We need the sounding part of a bicycle bell, struck once from outside by a small plastic nub. Datum: its vertical axis, with z = 0 at its lower rim.

It may be held only at its centre. A plastic post, 8.9 mm across, supports it from below at z = 16.4, and a rivet with a 5.5 mm neck and a 12.2 mm head, 2.8 mm high, pinches it from above. The head should sit partly sunk. A sleeve round the post, 11 mm across at its top, turns against the same underside.

Inside, a wall 39 mm in diameter rises to z = 6.4; below, a ledge lies at z = -0.8. Neither may be touched. The nub rests 22.6 mm from the axis at z = 9.8 and needs a gap of 1 to 2 mm.

It must ring clearly, weigh 10 g at most, stand rain, and take a 50 N knock at the rim. Yearly need: 200,000, visible from all sides.

The mass limit picks the metal. A 1 mm shell of this size holds about 3.1 cm³: 8.4 g in aluminium, 26 g in brass. I take 5052-H32 sheet, which draws well and resists rain, and paint it thinly so that the paint damps little.

The outside is 43 mm at the rim, which leaves 1.2 mm to the nub and 1 mm to the wall inside. The side is nearly upright, then turns through an R8.5 shoulder into a shallow crown, about 19 mm high in all.

In the crown a dish with sloping sides goes down to a flat floor, whose underside meets the post at 16.4 mm. The rivet's head sits in it, sunk by about 1.7 mm behind a rounded ridge. The 5.8 mm hole clears the rivet's neck.

One thickness throughout and no undercuts let presses do it all: blank, draw, restrike the dish, pierce and trim. The rim knock is to be tested at the floor.

The model, in CadQuery:

```python
"""Dome."""

import cadquery as cq

DOME_D, DOME_TAPER = 43, 0.1
SHOULDER_Z, SHOULDER_R, CROWN_R = 14.4, 8.5, 60
RIDGE_FOOT_D, RIDGE_FOOT_Z, RIDGE_FOOT_R = 20, 18.5, 2
RIDGE_D, RIDGE_Z, RIDGE_R = 15.4, 19.9, 2
DOME_T, FLOOR_Z, FLOOR_D, FLOOR_R, DOME_HOLE = 1, 17.4, 12.4, 1, 5.8


def round_corners(outline, *corners):
    for point, radius in corners:
        corner = cq.Workplane(obj=outline).vertices(cq.selectors.NearestToPointSelector((*point, 0)))
        outline = outline.fillet2D(radius, corner.vals())
    return outline


shoulder, foot = (DOME_D / 2 - DOME_TAPER, SHOULDER_Z), (RIDGE_FOOT_D / 2, RIDGE_FOOT_Z)
ridge, floor = (RIDGE_D / 2, RIDGE_Z), (FLOOR_D / 2, FLOOR_Z)

# The dome's outer face, run on past the axis and below the rim
outline = (
    cq.Workplane("XY")
    .polyline([foot, ridge, floor, (-5, FLOOR_Z), (-5, -5), (DOME_D / 2, -5), (DOME_D / 2, 0), shoulder])
    .radiusArc(foot, -CROWN_R)
    .close()
    .val()
)
outline = round_corners(
    outline, (shoulder, SHOULDER_R), (foot, RIDGE_FOOT_R), (ridge, RIDGE_R), (floor, FLOOR_R)
)

# The wall between the outer and inner faces, from the hole outwards and from the rim up
section = (
    cq.Sketch()
    .face(outline)
    .face(outline.offset2D(-DOME_T, "intersection")[0], mode="s")
    .push([(DOME_HOLE / 2 + DOME_D / 2, DOME_D / 2)])
    .rect(DOME_D, DOME_D, mode="i")
    .reset()
)

result = cq.Workplane("XZ").placeSketch(section).revolve(360, (0, 0, 0), (0, 1, 0))
```
